On a lamp driver card, the 5 V supply has to get across a group of signal tracks to reach the logic chips. The tracks lie on the underside of the board. This part makes the crossing on the upper side, where the laminate is bare.

- Joins two tinned, plated holes of 0.8 mm diameter. Taking the first hole's axis at the board's upper face as datum, the second is 20.0 mm away in x. The board is 1.6 mm thick.
- Carries up to 0.15 A and may lose no more than 5 mV.
- A bare, live chip leg stands 2.6 mm to one side of the line between the holes.
- Nothing may reach more than 2.5 mm below the board; 13 mm is free above.
- The card passes a solder wave and is then washed, so flux must not stay trapped.
- Rack air, 5 to 60 °C. We need 400 a year.

A plain staple of tinned copper wire does this job: it solders well and needs only cutting and two bends on a simple jig.

Wire of 0.6 mm enters the 0.8 mm holes with 0.2 mm to spare, which also takes up small errors in the bent span. The developed length is 27 mm and the section 0.28 mm², so the resistance is 0.0172 x 0.027 / 0.28 = 1.7 milliohm. At 0.15 A that loses 0.25 mV.

The bends have a 1 mm radius on the wire's centre line, and along the bridge that line lies 1 mm above the board. Each bend therefore ends at the board's face, and the legs stand straight in their holes. The 0.7 mm gap under the wire lets flux wash out. The legs end 1.5 mm below the board, inside the 2.5 mm limit.

The wire needs no sleeve: it runs straight over bare laminate and its side stays 2.3 mm from the live leg.

The part in FreeCAD (millimetres):

```python
"""Long link. The origin is midway between the two holes, at the board's upper face; the first hole is at x = -10."""

import math

import FreeCAD as App
import Part
from FreeCAD import Vector

BOARD_T = 1.6  # for standard card guides
TAIL = 1.5  # clipped leads under the board
LEAD_DEPTH = BOARD_T + TAIL
GRID = 2.5
LINK_D, LINK_H, LINK_BEND = 0.6, 1, 1
LONG_SPAN = 8 * GRID
span = LONG_SPAN

# centre line, with the bends drawn in
x = span / 2
bend_x = x - LINK_BEND
bend_z = LINK_H - LINK_BEND
mid = LINK_BEND * math.sqrt(0.5)

start = Vector(-x, 0, -LEAD_DEPTH)
left_low = Vector(-x, 0, bend_z)
left_mid = Vector(-bend_x - mid, 0, bend_z + mid)
left_top = Vector(-bend_x, 0, LINK_H)
right_top = Vector(bend_x, 0, LINK_H)
right_mid = Vector(bend_x + mid, 0, bend_z + mid)
right_low = Vector(x, 0, bend_z)
end = Vector(x, 0, -LEAD_DEPTH)

path = Part.Wire([
    Part.LineSegment(start, left_low).toShape(),
    Part.Arc(left_low, left_mid, left_top).toShape(),
    Part.LineSegment(left_top, right_top).toShape(),
    Part.Arc(right_top, right_mid, right_low).toShape(),
    Part.LineSegment(right_low, end).toShape(),
])
profile = Part.Wire([Part.makeCircle(LINK_D / 2, start, Vector(0, 0, 1))])
link = path.makePipeShell([profile], True, False)

result = link
Part.show(result)
```
